This part joins a gripper's piston rod to the two rollers that swing its jaws, and slides 24 mm with them. Take the bore's axis and the line through the rollers as datums. The rollers, 8 mm across and 9.4 long, sit 20 to each side on loose pins of 5 x 15.8. The 12 mm rod ends 5.5 behind the line, and an M6 screw comes through it to 1.6 ahead. Two coated cheeks stand 8.52 above and below the axis; each has a lengthwise guide of 8.1 mm diameter, centred 8.45 from the axis. Jaw tongues 9 mm thick swing round the rollers, and their heels come to 9 mm from the centre line. There is 8.5 of room behind the line when retracted and 10.5 ahead when extended. Pull reaches 484 N, and 1,840 N can act sideways when one jaw grips alone. Yearly need: 800.

Sideways load decides the form. A half-round rib of 4 mm radius on each broad face runs in the cheek's guide; over two ribs of 11.1 x 3.9 mm, 1,840 N makes 21 MPa. The part is milled from 42CrMo4 bar that is already hardened and tempered, so no later heat treatment can bend it, and then blackened.

It is a yoke 16.8 mm thick, 0.12 clear of each cheek, with a 17 mm web that passes the jaws' heels by 0.5. Each end is a fork 9.6 wide, which leaves the roller 0.2 in all and the tongue 0.3 a side.

The pins need no fastener. Each drops into a 5.03 mm hole and stands on a ledge in the lower arm, 16.1 deep, where the reamer stops. The upper cheek then keeps it in. A socket 1.5 deep centres the rod, and the M6 thread behind it gets about 7 mm of screw.

CAD program (OpenSCAD, mm):

```openscad
// Driver.

$fn = 96;

eps = 0.01;

M6_D = 6;
EDGE = 0.4;   // broken edges
MOUTH = 0.3;  // chamfer at the mouth of a hole
SIDES = [1, -1];
ROD_D = 12;
CAM_X = 20;
DRIVER_H = 16.8;
DRIVER_BACK = 7;
DRIVER_WEB = 17;
ARM_R = 4.5;
FORK = 9.6;
SOCKET_D = ROD_D + 0.05;
SOCKET_DEPTH = 1.5;
CAM_PIN_L = 15.8;
CAM_PIN_SEAT = 5.03;
CAM_PIN_DEPTH = CAM_PIN_L + 0.3;
CAM_PIN_DRILL = 4.65;  // the ledge is where the reamer stops in the drilled hole
FORK_LEAD_X = 13;      // the fork's lead-in runs round the eye from here
RIB_R = 4;

// A yoke: straight in front, and swept back from the two eyes to the rod's seat.
module driver_plan() {
    hull() {
        for (s = SIDES) translate([s * CAM_X, 0]) circle(ARM_R);
        translate([-DRIVER_WEB / 2, -DRIVER_BACK]) square([DRIVER_WEB, DRIVER_BACK]);
    }
}

// Chamfer round the eyes, on the upper face of the forks
module lead_in() {
    difference() {
        for (s = SIDES)
            translate([s * (FORK_LEAD_X + CAM_X / 2), 0, FORK / 2 + MOUTH / 2])
                cube([CAM_X, 2 * DRIVER_BACK, MOUTH + 2 * eps], center = true);
        hull()
            for (d = [-MOUTH, 2 * MOUTH])
                translate([0, 0, FORK / 2 + d])
                    linear_extrude(eps) offset(delta = d - MOUTH) driver_plan();
    }
}

// Guide rib along +z, with its lower edge broken
module rib() {
    length = DRIVER_BACK + ARM_R;
    rotate_extrude()
        polygon([[0, 0], [RIB_R - EDGE, 0], [RIB_R, EDGE], [RIB_R, length], [0, length]]);
}

// Hole along +z from the origin, with a chamfered mouth
module hole(d, depth) {
    translate([0, 0, -eps]) {
        cylinder(d = d, h = depth + eps);
        cylinder(r1 = d / 2 + MOUTH + eps, r2 = d / 2 - eps, h = MOUTH + 2 * eps);
    }
}

difference() {
    union() {
        difference() {
            linear_extrude(DRIVER_H, center = true) driver_plan();

            // Forks: the mouth with its lead-in, then the throat
            lead_in();
            mirror([0, 0, 1]) lead_in();
            for (s = SIDES)
                translate([s * (DRIVER_WEB + CAM_X) / 2, 0, 0])
                    cube([CAM_X, 2 * DRIVER_BACK + 2 * eps, FORK], center = true);
        }

        // Guide ribs
        for (z = SIDES)
            translate([0, -DRIVER_BACK, z * DRIVER_H / 2]) rotate([-90, 0, 0]) rib();
    }

    // Seats of the cam pins and of the rod
    for (x = SIDES)
        translate([x * CAM_X, 0, 0]) {
            translate([0, 0, DRIVER_H / 2]) rotate([180, 0, 0]) hole(CAM_PIN_SEAT, CAM_PIN_DEPTH);
            cylinder(d = CAM_PIN_DRILL, h = DRIVER_H + 2 * eps, center = true);
        }
    translate([0, -DRIVER_BACK, 0]) rotate([-90, 0, 0]) {
        hole(SOCKET_D, SOCKET_DEPTH);
        translate([0, 0, SOCKET_DEPTH]) hole(M6_D, DRIVER_BACK + ARM_R);
    }
}
```
